A vacuum gripper lifts cartons of up to 21 kg. Its vacuum room is an open aluminium box closed by a flat plate, and the joint between them must not leak.

- Box rim, centred on the datum: outside 255 × 175 mm with 8 mm corners, inside 231 × 151 mm with 12 mm corners.
- The plate has the same outside and is screwed down to a gap of 0.8 mm.
- Ten M4 screws cross the joint, at (±121.5, ±32.6), (±91.1, ±81.5) and (0, ±81.5) mm.
- Up to 75 kPa below the air outside, switched at every carton, eight times a minute.
- Card dust, room temperature; the joint is opened now and then for cleaning.
- 200 a year.

The rim is only 12 mm wide and has screws along its middle, so a cord in a groove would have to wind round them. A flat frame seals on both sides of each screw and needs no groove in the box.

I use 1 mm EPDM. In the 0.8 mm gap it is squeezed by 20 %. The opening follows the room exactly, 231 × 151 mm. The outside is 254 × 174 mm, half a millimetre back from the metal all round. That is too little to hide the edge: rubber keeps its volume, so at 20 % squeeze the 11.5 mm wide frame spreads to about 14.4 mm, some 1.4 mm into the room and 0.9 mm out past the metal. The seal takes no harm from it. The ten holes are 4.5 mm wide, which leaves 3.75 mm of rubber toward the vacuum and 3.25 mm toward the outside.

At 200 a year I have it laser-cut from sheet, with no cutting die to pay for.

CAD program (FreeCAD, mm):

```python
"""Gripper gasket."""

import FreeCAD as App
import Part
from FreeCAD import Vector

GASKET_T = 1
GRIP_L = 255
GRIP_W = 175
GRIP_WALL = 12


def corners_of(x, y, at=(0, 0)):
    return [(at[0] + i * x / 2, at[1] + j * y / 2) for i in (-1, 1) for j in (-1, 1)]


def rounded_plate(length, width, radius):
    plate = Part.makeBox(length, width, GASKET_T, Vector(-length / 2, -width / 2, 0))
    upright = [e for e in plate.Edges if e.BoundBox.ZLength > GASKET_T / 2]
    return plate.makeFillet(radius, upright)


GRIP_SCREWS = [(x * (GRIP_L - GRIP_WALL) / 2, y * (GRIP_W - GRIP_WALL) / 2) for x, y in [*corners_of(2, 0.8), *corners_of(1.5, 2), (0, -1), (0, 1)]]

gasket = rounded_plate(GRIP_L - 1, GRIP_W - 1, 8)
opening = rounded_plate(GRIP_L - 2 * GRIP_WALL, GRIP_W - 2 * GRIP_WALL, 12)
holes = [Part.makeCylinder(2.25, GASKET_T, Vector(x, y, 0)) for x, y in GRIP_SCREWS]
gasket = gasket.cut([opening, *holes])

result = gasket
Part.show(result)
```
